The upper of two gear plates in a valve actuator carries the motor and a release button. Positions are (x, y) in mm from the output axis.

- Bushes, outside diameter: 24 at (0, 0); 20 at (-22.56, 69.43); 10 at (-30.48, 114.36), (5.46, 120.70).
- Stop posts, 9.95 mm: (48.90, -15.96), (-30.18, -41.66), 750 N sideways each.
- Axle, 4.95 mm: (35.36, 70.56).
- Motor on top: 13 mm boss at (14.78, 63.07), M3 threads 12.5 mm either side in y.
- Button at (35.36, 99.76): 8 mm stem, wings 14.5 × 4 mm along x. Pressed 6.5 mm, the wings' tops stay 1.2 mm above the plate's underside. After a quarter turn it must stay down against its spring.
- M6 pillar screws: (-49, -45), (34, -45), (±49, 155).
- M4 screws for inner covers: (±45, 10), (48, 135), (-48, 100), (44, 55), (22, 148).
- Room inside an inner cover: 126 mm wide, y from -56 to 166.
- 3,000 a year.

The motor, the gear bushes and the stop posts all need fixed distances, so one steel plate holds them. S235 is laser cut, and the seats are then reamed. At 3,000 a year this beats paying for a die.

Its 5 mm thickness is ample for the posts: 750 / (10 × 4.5) = 17 MPa. It also gives the M4 screws enough thread and leaves depth for the button's latch.

That latch is milled into the underside. The wings pass a 17.5 × 5 mm opening round the 8.2 mm stem hole. Pressed down, they turn through two curved tracks 1.5 mm deep, which clear their tops by 0.3 mm. Each track ends in a pocket 0.5 mm deeper. The spring lifts the wings into the pockets, so the button cannot turn back until it is pressed again. At least 3 mm of steel remains above.

The pillar holes are 6.6 mm, loose on M6, so the stop posts decide the plate's place. The outline is 116 × 218 mm with 9 mm corners, zinc plated.

The part in OpenSCAD (millimetres):

```openscad
// Upper plate.

$fn = 96;

PLATE_W = 116;
PLATE_L = 218;
PLATE_Y = 55;
PLATE_T = 5;
PILLARS = [[-49, -45], [34, -45], [-49, 155], [49, 155]];
CASE_SCREWS = [[-45, 10], [45, 10], [48, 135]];
LID_SCREWS = [[-48, 100], [44, 55], [22, 148]];
PINION_TEETH = 13;
WHEEL_TEETH = 60;
MODULES = [2, 1.25, 1, 1, 0.8, 0.6];
HEADINGS = [108, 100, 10, -35, -90, 200];
TOP_BUSH = [20, 24, 16, 28, 2];
LARGE_BUSH = [16, 20, 16, 24, 2];
SMALL_BUSH = [6, 10, 6, 14, 2];
STROKE = 90;
SECTOR_FLANKS = [3, 123];
STOP_R = 48;
STOP_SETBACK = 18.5;
PIN_D = 5;
BUTTON_HOLE = 8.2;
WINGS = [14.5, 4];
// bayonet under the upper plate
TRACK_R = 5.5;
TRACK_W = 6;
TRACK_ARC = [10, 90];
TRACK_DEPTH = 1.5;
POCKET_DEPTH = 2;
MOTOR_BOSS = 13;
MOTOR_PITCH = 25;
eps = 0.01;

function polar(r, angle) = r * [cos(angle), sin(angle)];

function axis(i) = i == 0 ? [0, 0]
    : axis(i - 1) + polar(MODULES[i - 1] * (PINION_TEETH + WHEEL_TEETH) / 2, HEADINGS[i - 1]);

AXES = [for (i = [0:len(MODULES)]) axis(i)];
STOPS = [for (stop = [[-1, SECTOR_FLANKS[0]], [1, SECTOR_FLANKS[1] + STROKE]])
    polar(STOP_R, stop[1]) + polar(stop[0] * STOP_SETBACK, stop[1] + 90)];
MOTOR_SCREWS = [for (side = [-1, 1]) AXES[6] + [0, side * MOTOR_PITCH / 2]];
UPPER_SEATS = [
    [TOP_BUSH[1], [AXES[0]]],
    [LARGE_BUSH[1], [AXES[1]]],
    [SMALL_BUSH[1], concat([AXES[2], AXES[3]], STOPS)],
    [PIN_D, [AXES[5]]],
    [MOTOR_BOSS, [AXES[6]]]
];
UPPER_HOLES = [[6.6, PILLARS]];

module rounded_rectangle(w, l, r) {
    offset(r = r) square([w - 2 * r, l - 2 * r], center = true);
}

module gear_plate(holes) {
    linear_extrude(PLATE_T) difference() {
        translate([0, PLATE_Y]) rounded_rectangle(PLATE_W, PLATE_L, 9);
        for (hole = holes, place = hole[1])
            translate(place) circle(d = hole[0]);
        // passes the button's wings
        translate(AXES[4]) rounded_rectangle(WINGS[0] + 3, WINGS[1] + 1, 0.8);
    }
}

module track_end(angle) {
    rotate(angle) translate([TRACK_R, 0]) circle(d = TRACK_W);
}

module track() {
    start = TRACK_ARC[0];
    end = TRACK_ARC[1];
    steps = 32;
    angles = [for (i = [0:steps]) start + (end - start) * i / steps];
    polygon(concat(
        [for (a = angles) polar(TRACK_R + TRACK_W / 2, a)],
        [for (i = [steps:-1:0]) polar(TRACK_R - TRACK_W / 2, angles[i])]
    ));
    track_end(start);
    track_end(end);
}

difference() {
    gear_plate(concat(UPPER_SEATS, UPPER_HOLES, [
        [3.4, MOTOR_SCREWS],
        [4, concat(CASE_SCREWS, LID_SCREWS)],
        [BUTTON_HOLE, [AXES[4]]]
    ]));
    // a track for each wing of the button, which ends in a pocket
    translate(AXES[4]) for (turn = [0, 180]) rotate(turn) {
        translate([0, 0, -eps]) linear_extrude(TRACK_DEPTH + eps) track();
        translate([0, 0, TRACK_DEPTH - eps])
            linear_extrude(POCKET_DEPTH - TRACK_DEPTH + eps) track_end(TRACK_ARC[1]);
    }
}
```
